Two motor shafts in a robot's gear case each drive their own wheel, and both need a pinion.
- Shafts: 10 mm, each in a 6000 ball bearing whose face is the datum. The pinion shuts the bearing's inner ring in and must not touch the outer one.
- Wheels: 56 teeth, module 1, 20 degrees, centre distance 45 mm. One lies from 3 to 12 mm off the datum, the other from 21 to 30. Each pinion passes beside the wheel that it doesn't drive.
- Room along the shaft: 32 mm.
- Torque: 2.8 N m at peak, both ways, up to 5,900 rpm, in oil.
- It must be fixed against turning and sliding.
- 400 a year; a single part number is wanted.

A centre distance of 45 with 56 teeth leaves 34 for the pinion. To serve both wheels with one part, the teeth sit at one end of a 30 mm hub, and the pinion is turned over for the far wheel. The teeth run from 1 to 12 mm, or from 18 to 29 when turned, so they cover at least 8 mm of either wheel. The 3 mm cross-pin hole is at mid length and suits both ways.

The hub is 20 mm across and clears the other wheel's tips by 6 mm. Both ends step down to 15 mm, so only the bearing's inner ring is touched.

At peak the tooth force is 2.8 / 0.017 = 165 N, or about 56 N/mm² at the root over 8 mm. Wear at 5,900 rpm matters more, so I use 42CrMo4, turned, hobbed and induction hardened on the teeth. The bore is ground afterwards. The teeth are not, which costs some noise.

CAD program (FreeCAD, mm):

```python
"""Drive pinion."""

import math
import FreeCAD as App
import Part
from FreeCAD import Vector

BACKLASH = 0.06  # modules
WRIST_MODULE = 1
WRIST_PINION = 34
SHAFT_D = 10
PIN_D = 3
GEAR_FACE, PINION_LONG = 9, 30
HUB_D, COLLAR_D = 15, 20
EDGE = 0.3


def polar(radius, angle, level=0):
    return Vector(radius * math.cos(math.radians(angle)), radius * math.sin(math.radians(angle)), level)


def revolved(profile):
    """Revolves corners (radius, level) about Z, starting in the tooth gap on +y."""
    points = [Vector(0, r, z) for r, z in profile]
    face = Part.Face(Part.makePolygon(points + points[:1]))
    return face.revolve(Vector(0, 0, 0), Vector(0, 0, 1), 360)


def half_tooth(module, count, pressure, backlash, r):
    """Half the angle that an involute tooth covers at a radius."""
    pitch, pressure = module * count / 2, math.radians(pressure)
    a = math.acos(min(pitch * math.cos(pressure) / r, 1))
    return math.degrees((math.pi / 2 * module - backlash) / 2 / pitch + math.tan(pressure) - pressure - math.tan(a) + a)


def involute(module, count):
    """Root, and three points of a 20 degree flank, as (radius, half the tooth's angle)."""
    def half(r):
        return half_tooth(module, count, 20, BACKLASH * module, r)

    pitch = module * count / 2
    root, low = pitch - 1.25 * module, max(pitch * math.cos(math.radians(20)), pitch - 0.9 * module)
    return [(root, half(root) + math.degrees(0.18 * module / pitch))] + [(r, half(r)) for r in (low, pitch, pitch + module)]


def toothed(count, flank, level=0):
    """The outline of a gear with a tooth on +x."""
    edges = []
    for k in range(count):
        up, down = ([polar(r, 360 * k / count + s * a, level) for r, a in flank] for s in (-1, 1))
        following = polar(flank[0][0], 360 * (k + 1) / count - flank[0][1], level)
        edges += [
            Part.LineSegment(up[0], up[1]).toShape(),
            Part.Arc(up[1], up[2], up[3]).toShape(),
            Part.LineSegment(up[3], down[3]).toShape(),
            Part.Arc(down[3], down[2], down[1]).toShape(),
            Part.LineSegment(down[1], down[0]).toShape(),
            Part.LineSegment(down[0], following).toShape(),
        ]
    return Part.Face(Part.Wire(edges))


hub, collar, bore = HUB_D / 2, COLLAR_D / 2, SHAFT_D / 2
tip = WRIST_MODULE * (WRIST_PINION + 2) / 2
gear_end = GEAR_FACE + 3

# The gear's chamfers run on 1 mm past the tips; the tooth outline trims them
blank = revolved([
    (bore + EDGE, 0),
    (hub - EDGE, 0),
    (hub, EDGE),
    (hub, 1),
    (tip - EDGE, 1),
    (tip + 1, 1 + EDGE + 1),
    (tip + 1, gear_end - EDGE - 1),
    (tip - EDGE, gear_end),
    (collar, gear_end),
    (collar, PINION_LONG - 1 - EDGE),
    (collar - EDGE, PINION_LONG - 1),
    (hub, PINION_LONG - 1),
    (hub, PINION_LONG - EDGE),
    (hub - EDGE, PINION_LONG),
    (bore + EDGE, PINION_LONG),
    (bore, PINION_LONG - EDGE),
    (bore, EDGE),
])

# The hub and collar lie inside the root circle, so the teeth can run the full length
teeth = toothed(WRIST_PINION, involute(WRIST_MODULE, WRIST_PINION), -1).extrude(Vector(0, 0, PINION_LONG + 2))
pinion = blank.common(teeth)

pin_hole = Part.makeCylinder(PIN_D / 2, 24, Vector(-12, 0, PINION_LONG / 2), Vector(1, 0, 0))
pinion = pinion.cut(pin_hole)

result = pinion.removeSplitter()
Part.show(result)
```
